A float sits in each end of a pool robot's swinging handle and keeps the robot upright in the water. This part is its main shell; a separate cap closes the inner end.

Datum: heights from the handle's pivot, y from the robot's middle plane, half widths either side of the pivot; mm.
- The cap meets it at y 71.
- The handle's housing, y 71 to 202, is open above. At its tightest its sides run from half width 17 at height 180.6 to a corner at 75.6 and height 236.4; rounded to radius 19, that corner leaves a half width of 66. Above it the walls lean in, and two ribs, up to y 92 and at half width 58 to 60, hold the float down at height 245.9.
- From y 202 to 221 a screwed cover leaves a smaller opening: half width 13.2 at height 187.4, and a corner at 68.5 and height 237, which is rounded to radius 11.6 and leaves a half width of 60. The cover has to trap the float.
- Displacement with cap: at least 0.9 litre.
- Outside pressure: 0.5 bar, for hours at a time.
- Full sun, chlorinated water, knocks on the pool wall. 60,000 a year.

To get the most lift from the housing, the shell follows its outline, with a millimetre or two to spare at the cap and about 4 at y 202, and rises above it in a shallow arch that passes 0.5 mm under the ribs. With the cap on it displaces just over 1 litre.

It is a deep cup, open toward the cap, so a single core forms the whole inside. Draft narrows it outward. Just behind y 202 it steps in to a nose that fills the cover's opening. The shoulder stays behind the cover, and the float needs no screw that could leak.

The wall is 2.5 mm all round. The flat end is the weakest place: as a clamped strip 69 mm wide under 0.5 bar it sees 0.05 × 69² / (2 × 2.5²) = 19 MPa. I use ASA, which bears that and keeps its toughness in the sun. The nose also has a shallow scoop at its top.

The part in build123d (millimetres):

```python
"""Float, drawn lying: X runs to either side of the pivot, Y is the height above it, and Z is the brief's y."""

import math
from build123d import *

DRAFT = 0.6
SLOPE = math.tan(math.radians(DRAFT))
ARM_SEAM = 202
ARM_FACE = 221
FLOAT_HALF = [(13, 188, 8), (67.5, 237, 11), (0, 276, 92)]
FLOAT_BODY_HALF = [(16.5, 182.2, 8), (73.6, 236.8, 13), (0, 277.4, 98)]
FLOAT_IN, FLOAT_WALL = 71, 2.5  # the wall bears 5 m of water
SUB = Mode.SUBTRACT


def mirrored(half):
    """The whole outline from its half at u >= 0."""
    return half + [(-u, v, r) for u, v, r in half[::-1] if u]


def oblong(w, h, r=0, u=0, v=0):
    return [(u + a * w / 2, v + b * h / 2, r) for a, b in ((1, -1), (1, 1), (-1, 1), (-1, -1))]


def outline(corners, z=0, grow=0):
    """A closed wire at height z through rounded corners, moved outward by grow."""
    points = [Vector(u, v, z) for u, v, _ in corners]
    hand = math.copysign(1, sum(a.X * b.Y - a.Y * b.X for a, b in zip(points, points[1:] + points[:1])))
    bends = []
    for k, point in enumerate(points):
        come, go = (point - points[k - 1]).normalized(), (points[(k + 1) % len(points)] - point).normalized()
        turn = math.atan2(come.cross(go).Z, come.dot(go))
        point += (come + go).cross(Vector(0, 0, hand)) * (grow / (1 + come.dot(go)))
        r = corners[k][2] and max(corners[k][2] + grow * math.copysign(1, turn * hand), 0.3)
        run = r * math.tan(abs(turn) / 2)
        bends.append((point - come * run, point + (go - come).normalized() * (r / math.cos(turn / 2) - r), point + go * run))
    edges = []
    for (start, middle, end), following in zip(bends, bends[1:] + bends[:1]):
        if (end - start).length > 1e-6:
            edges.append(Edge.make_three_point_arc(start, middle, end))
        if (following[0] - end).length > 1e-6:
            edges.append(Edge.make_line(end, following[0]))
    return Wire(edges)


def tiers(corners, *levels, at=Plane.XY):
    """A solid through the outline at each (height, grow)."""
    return at * Solid.make_loft([outline(corners, z, grow) for z, grow in levels], ruled=True)


def drafted(corners, z0, z1, grow=0, slope=SLOPE, at=Plane.XY):
    """The outline at z0, narrowing toward z1 by the draft."""
    return tiers(corners, (z0, grow), (z1, grow - abs(z1 - z0) * slope), at=at)


def float_body(inset):
    """The float: its shoulder stands behind the screwed cover, its nose lies in the cover's opening."""
    shoulder, end = ARM_SEAM - 0.3 - inset, ARM_FACE - inset
    body = drafted(mirrored(FLOAT_BODY_HALF), FLOAT_IN, shoulder, -inset)
    nose = tiers(mirrored(FLOAT_HALF), (shoulder - 5, 0.2 - inset), (end - 1.5, -inset), (end, -inset - 1.3))
    scoop = tiers(oblong(26, 20, 5, 0, 262), (ARM_FACE + 3, 6 + inset), (ARM_FACE - 7 - inset, -3 + inset))
    return body.fuse(nose).cut(scoop)


with BuildPart() as cup:
    add(float_body(0))
    add(float_body(FLOAT_WALL), mode=SUB)

result = cup.part
```
